Lower half of a hand-held controller that pupils lift off a robot's cradle; 1,500 a year. Datum: centre of its underside, mm.

The cover meets it at z 10.4: outline 95 × 80, R8, with a rebate 1.05 behind the skin and 1.6 deep. An 89 × 74 circuit board rests at that height. 2.2 mm tapping screws rise through it into the cover at (±39, ±31.5). Keys above (−12, 0) are pressed hard.

Sockets hang below the board down to z 3.2. Openings, centre/width at the joint:
- x +47.5: y −17.5/13.9, −1.5/13.4, 17/15.9
- x −47.5: y −17.5/13.4, −1.5/13.9, 17/13.3
- y +40: x 27/11.3, 14/11.3, 1/11.3, −12/8.9, −25/11.3
- y −40: x −27.5/8.9, −16/11.3, −3.3/11.3, 10.7/13.9, 26/13.9

The cradle has 5 mm pegs, 1.8 high, at (±30, 0), and 10 × 2 magnets at (±15, 0).

Sixteen openings in the walls would need slides on all four sides if they were closed holes. I let each run up to the joint as a notch, so lugs on the mould's core form them. Their sides lean 3° because the mould halves shut there. The case is ABS, with 2.2 mm walls, a 2 mm floor and 1° of draft.

A lip 1.4 mm high enters the cover's rebate and lines the halves up. Four bosses carry the board and house the screws in 5 mm wells from below, with 2 mm of plastic under each head. Two 3 mm props at (−6, ±15) support the board near the keys, where it would otherwise bend.

The pegs enter 5.3 mm holes with 0.8 mm chamfers, so a pupil can set the box down without aiming. Pockets 2.1 mm deep hold matching magnets 0.1 mm below the surface. The plastic takes the contact, and the magnets keep their pull.

The part in FreeCAD (millimetres):

```python
"""Controller base."""

import math
import FreeCAD as App
import Part
from FreeCAD import Vector

DRAFT = 1
SHUT_OFF = 3  # the lean of the notches' sides, along which a mould's halves shut on each other
MAGNETS, MAGNET_D, MAGNET_T, MAGNET_SUNK = [(-15, 0), (15, 0)], 10, 2, 0.1
MAGNET_POCKET_D, MAGNET_DEPTH = MAGNET_D + 0.25, MAGNET_T + MAGNET_SUNK
BOX, BOX_WALL, BOX_FLOOR = (95, 80, 8), 2.2, 2
BOX_SCREWS = [(x, y) for x in (-39, 39) for y in (-31.5, 31.5)]
BOX_PEGS = [(-30, 0), (30, 0)]
BOX_PEG_D = 5
PEG_LEAD = 0.8  # chamfer on each peg and on its hole
CONTROLLER_SPLIT = 10.4
KEY_PROPS = [(-6, -15), (-6, 15)]
CONTROLLER_PORTS = {
    "J1": (0, -17.5, 13.9), "J2": (0, -1.5, 13.4), "J9": (0, 17, 15.9), "J4": (180, 17.5, 13.4), "J3": (180, 1.5, 13.9), "J14": (180, -17, 13.3),
    "J5": (90, -27, 11.3), "J6": (90, -14, 11.3), "J7": (90, -1, 11.3), "J8": (90, 12, 8.9), "J10": (90, 25, 11.3),
    "J13": (270, -27.5, 8.9), "J12": (270, -16, 11.3), "J11": (270, -3.3, 11.3), "J16": (270, 10.7, 13.9), "J17": (270, 26, 13.9),
}
PORT_SILL = 3.2


def grown(size, by):
    return size[0] + 2 * by, size[1] + 2 * by, size[2] + by


def rods(d, z0, z1, places, draft=0):
    """Round bosses or holes, d across at z0, that narrow toward z1 by the draft."""
    high = z1 - z0
    if draft:
        end_radius = d / 2 - high * math.tan(math.radians(draft))
        return [Part.makeCone(d / 2, end_radius, high, Vector(x, y, z0)) for x, y in places]
    return [Part.makeCylinder(d / 2, high, Vector(x, y, z0)) for x, y in places]


def outline(size, z):
    """Rounded rectangle of size (width, length, corner radius) at height z."""
    width, length, radius = size
    x, y = width / 2 - radius, length / 2 - radius
    corners = [(x, y), (-x, y), (-x, -y), (x, -y)]
    arcs = [
        Part.makeCircle(radius, Vector(cx, cy, z), Vector(0, 0, 1), 90 * i, 90 * (i + 1))
        for i, (cx, cy) in enumerate(corners)
    ]
    edges = []
    for i, arc in enumerate(arcs):
        following = arcs[(i + 1) % 4]
        edges += [arc, Part.makeLine(arc.Vertexes[-1].Point, following.Vertexes[0].Point)]
    return Part.Wire(edges)


def pads(size, z0, z1, draft=0):
    """Pad or pocket of size (width, length, corner radius) at z0, that narrows toward z1 by the draft."""
    if draft:
        inset = abs(z1 - z0) * math.tan(math.radians(draft))
        return Part.makeLoft([outline(size, z0), outline(grown(size, -inset), z1)], True, True)
    return Part.Face(outline(size, z0)).extrude(Vector(0, 0, z1 - z0))


def fillet_at(shape, z, radius):
    """Round the edges that lie at height z."""
    return shape.makeFillet(radius, [e for e in shape.Edges if abs(e.CenterOfMass.z - z) < 0.01])


def box_half(split_z, floor):
    """Half a box, from its joint at split_z to its outer face at z = 0, with a lip."""
    half = fillet_at(pads(BOX, split_z, 0, DRAFT), 0, 0.8)
    half = half.fuse(pads(grown(BOX, -1.2), split_z, split_z + 1.4)).removeSplitter()
    cavity = pads(grown(BOX, -BOX_WALL), split_z + 1.4, floor, DRAFT)
    return half.cut(fillet_at(cavity, floor, BOX_WALL / 2))


def controller_windows(reach=2, end=PORT_SILL):
    """Notches for the sockets, which open toward the box's joint and close at the height end."""
    mouth, lean = 10, math.tan(math.radians(SHUT_OFF))
    windows = []
    for angle, along, width in CONTROLLER_PORTS.values():
        w = width / 2 - (CONTROLLER_SPLIT - end) * lean
        wide = w + mouth * lean
        x = BOX[angle % 180 // 90] / 2 - 4
        points = [(-w, 0), (w, 0), (wide, mouth), (-wide, mouth), (-w, 0)]
        profile = Part.makePolygon([Vector(x, along + y, end + z) for y, z in points])
        window = Part.Face(profile).extrude(Vector(4 + reach, 0, 0))
        window.rotate(Vector(0, 0, 0), Vector(0, 0, 1), angle)
        windows.append(window)
    return windows


def make_controller_base():
    base = box_half(CONTROLLER_SPLIT, BOX_FLOOR)
    base = base.fuse(rods(8.2, 1, CONTROLLER_SPLIT, BOX_SCREWS, DRAFT))
    # Wells for the screws that close a box; their heads bear 2 mm from the joint.
    base = base.cut(rods(5, 0, CONTROLLER_SPLIT - 2, BOX_SCREWS, DRAFT))
    base = base.cut(rods(2.5, 0, CONTROLLER_SPLIT, BOX_SCREWS))
    base = base.fuse(rods(MAGNET_D + 3.5, 1, MAGNET_DEPTH + 1.2, MAGNETS, DRAFT))
    base = base.cut(rods(MAGNET_POCKET_D, 0, MAGNET_DEPTH, MAGNETS))
    # Holes for the cradle's pegs through a box's floor, with a chamfered mouth.
    base = base.cut(rods(BOX_PEG_D + 0.3, 0, BOX_FLOOR, BOX_PEGS))
    base = base.cut(rods(BOX_PEG_D + 0.3 + 2 * PEG_LEAD, 0, PEG_LEAD, BOX_PEGS, 45))
    base = base.fuse(rods(3, 1, CONTROLLER_SPLIT, KEY_PROPS, DRAFT))
    base = base.cut(controller_windows())
    return base.removeSplitter()


result = make_controller_base()
Part.show(result)
```
